Housing of a water-cooled motor spindle, gripped in an 80 mm split clamp. Datum: front face; angles from the power socket.

- Front bearings: 47 mm outside, from 2 to 32 mm, where the last outer ring must stop. The 35.6 mm rotor passes through from the front.
- Front cap: six M3 screws on a 55 mm circle. Tool release pulls it forward with up to 3.3 kN.
- Cooling jacket: 64 mm, slid in from the rear on O-rings, stopping at 41 mm. It takes water at 55 mm and returns it at 133 mm.
- Rear seat: 64 mm spigot with O-ring, flange against the rear face at 168 mm. Six M4 screws at ±50, ±100 and ±150° and a 3 mm dowel at 16°, all on a 72 mm circle.
- Water comes and goes through the rear face at ±33° on that circle. Seal air enters at 0° and leaves at the front face.
- Coolant mist outside; 1,500 a year.

Between the 64 mm bore and the 80 mm clamp seat the wall is 8 mm, and it must carry water. A 4 mm drilling leaves 2 mm on either side. I turn the body from 304 tube, which stands the water and the mist, gun-drill the passages and grind the clamp seat.

The two water drillings stop just past their ports, 119 and 41 mm deep. A 32 mm cutter working inside the bore opens each one with a 6 mm wide slot. The slot edges would cut the jacket's front O-ring on the way in, so the bore is relieved to 65 mm there, with 1.5 mm ramps. That leaves 1.5 mm of wall at the drillings. A lead-in opens the rear mouth to 64.8 mm.

The bearing bore ends on a shoulder with a 42 mm hole, wide enough for the rotor. The cap's pull puts 550 N on each M3 screw, 109 MPa; the threads are 7 mm deep.

CAD program (build123d, mm):

```python
"""Body."""

from math import cos, radians, sin
from build123d import *

EDGE, LEAD_IN = 0.3, 1.5  # broken edges; length of lead-in cones
SLIP = 0.05
M3 = (3, 0.5)
M4 = (4, 0.7)
SIX = range(30, 360, 60)
BODY_D = 80
BODY_Z = 21
FLANGE_Z = 189
BODY_L = FLANGE_Z - BODY_Z
COVER_CIRCLE = 55
COVER_TAP = 7
WALL_CIRCLE, PASSAGE_D, AIR_PASSAGE_D, INLET, OUTLET = 72, 4, 3, 33, -33  # lengthwise drillings
DOWEL_D = 3
DOWEL_ANGLE = 16
DOWEL_DEPTH = 4.5
DOWEL_HOLE = DOWEL_D + SLIP
PORT_CUTTER, PORT_OFFSET, PORT_W = 32, 21, 6  # slots from the bore into the water drillings
BOLTS = (50, 100, 150, -50, -100, -150)
BOLT_TAP = 11
FRONT = (30, 47, 9, 36)  # 71906, back to back: they take the cutting thrust one way and the release force the other
FRONT_Z = 23
FRONT_GAP = 12
FRONT_ROWS = (FRONT_Z, FRONT_Z + FRONT[2] + FRONT_GAP)
COLLAR_Z = FRONT_ROWS[1] + FRONT[2]
SHOULDER_D = 42
JACKET_Z = 62
JACKET_D = 64
GALLERY_W = 8
GALLERY_AT = (14, 92)
BODY_PORTS = [(angle, JACKET_Z + z - BODY_Z) for angle, z in zip((INLET, OUTLET), GALLERY_AT)]
PASS_D, PASS_RAMP = 65, 1.5  # reliefs that let the jacket's O-ring pass the ports uncut


def section(*points):
    """Half section through the axis, from (diameter, z) corners."""
    with BuildSketch(Plane.XZ) as sketch:
        Polygon(*[(d / 2, z) for d, z in points], align=None)
    return sketch.sketch


def turned(*rows, mode=Mode.ADD):
    """Revolves rows of (diameter, z) or (diameter, from, to)."""
    points = [(d, z) for d, *places in rows for z in places]
    revolve(section((0, points[0][1]), *points, (0, points[-1][1])), Axis.Z, mode=mode)


def bored(*rows):
    turned(*rows, mode=Mode.SUBTRACT)


def rims(builder, *corners):
    """The circular edges at these (diameter, z) corners."""
    circles = builder.edges().filter_by(GeomType.CIRCLE)
    return [e for e in circles for d, z in corners if abs(2 * e.radius - d) + (e.arc_center - (0, 0, z)).length < 1e-3]


def polar(circle, angles):
    return [(circle / 2 * cos(radians(a)), circle / 2 * sin(radians(a))) for a in angles]


def axial(circle, angles, z, way):
    """Mouths of holes on a circle; each plane's z points into the metal."""
    return [Plane((x, y, z), z_dir=(0, 0, way)) for x, y in polar(circle, angles)]


def drilled(mouths, d, depth):
    with Locations(*mouths):
        Cylinder(d / 2, depth, align=(Align.CENTER, Align.CENTER, Align.MIN), mode=Mode.SUBTRACT)


def core(thread):
    """Tap drill."""
    return round((thread[0] - thread[1]) * 20) / 20


def tapped(mouths, thread, depth, drilled_depth=None):
    drilled(mouths, thread[0], depth)
    drilled(mouths, core(thread), drilled_depth or depth + 3 * thread[1])


shoulder, floor, mouth = COLLAR_Z - BODY_Z, JACKET_Z - BODY_Z, BODY_L - LEAD_IN
with BuildPart() as p:
    turned((BODY_D, 0, BODY_L))
    bored((FRONT[1], 0, shoulder), (SHOULDER_D, shoulder, floor), (JACKET_D, floor, mouth), (JACKET_D + 0.8, BODY_L))
    chamfer(rims(p, (BODY_D, 0), (BODY_D, BODY_L), (FRONT[1], 0)), EDGE)
    tapped(axial(COVER_CIRCLE, SIX, 0, 1), M3, COVER_TAP)
    tapped(axial(WALL_CIRCLE, BOLTS, BODY_L, -1), M4, BOLT_TAP)
    drilled(axial(WALL_CIRCLE, [0], BODY_L, -1), AIR_PASSAGE_D, BODY_L)  # seal air
    drilled(axial(WALL_CIRCLE, [DOWEL_ANGLE], BODY_L, -1), DOWEL_HOLE, DOWEL_DEPTH)
    for angle, z in BODY_PORTS:
        start, end = z - GALLERY_W / 2, z + GALLERY_W / 2
        bored((JACKET_D, start - PASS_RAMP), (PASS_D, start, end), (JACKET_D, end + PASS_RAMP))
        drilled(axial(WALL_CIRCLE, [angle], BODY_L, -1), PASSAGE_D, BODY_L - z + PORT_W)
        drilled(axial(2 * PORT_OFFSET, [angle], z - PORT_W / 2, 1), PORT_CUTTER, PORT_W)

result = p.part
```
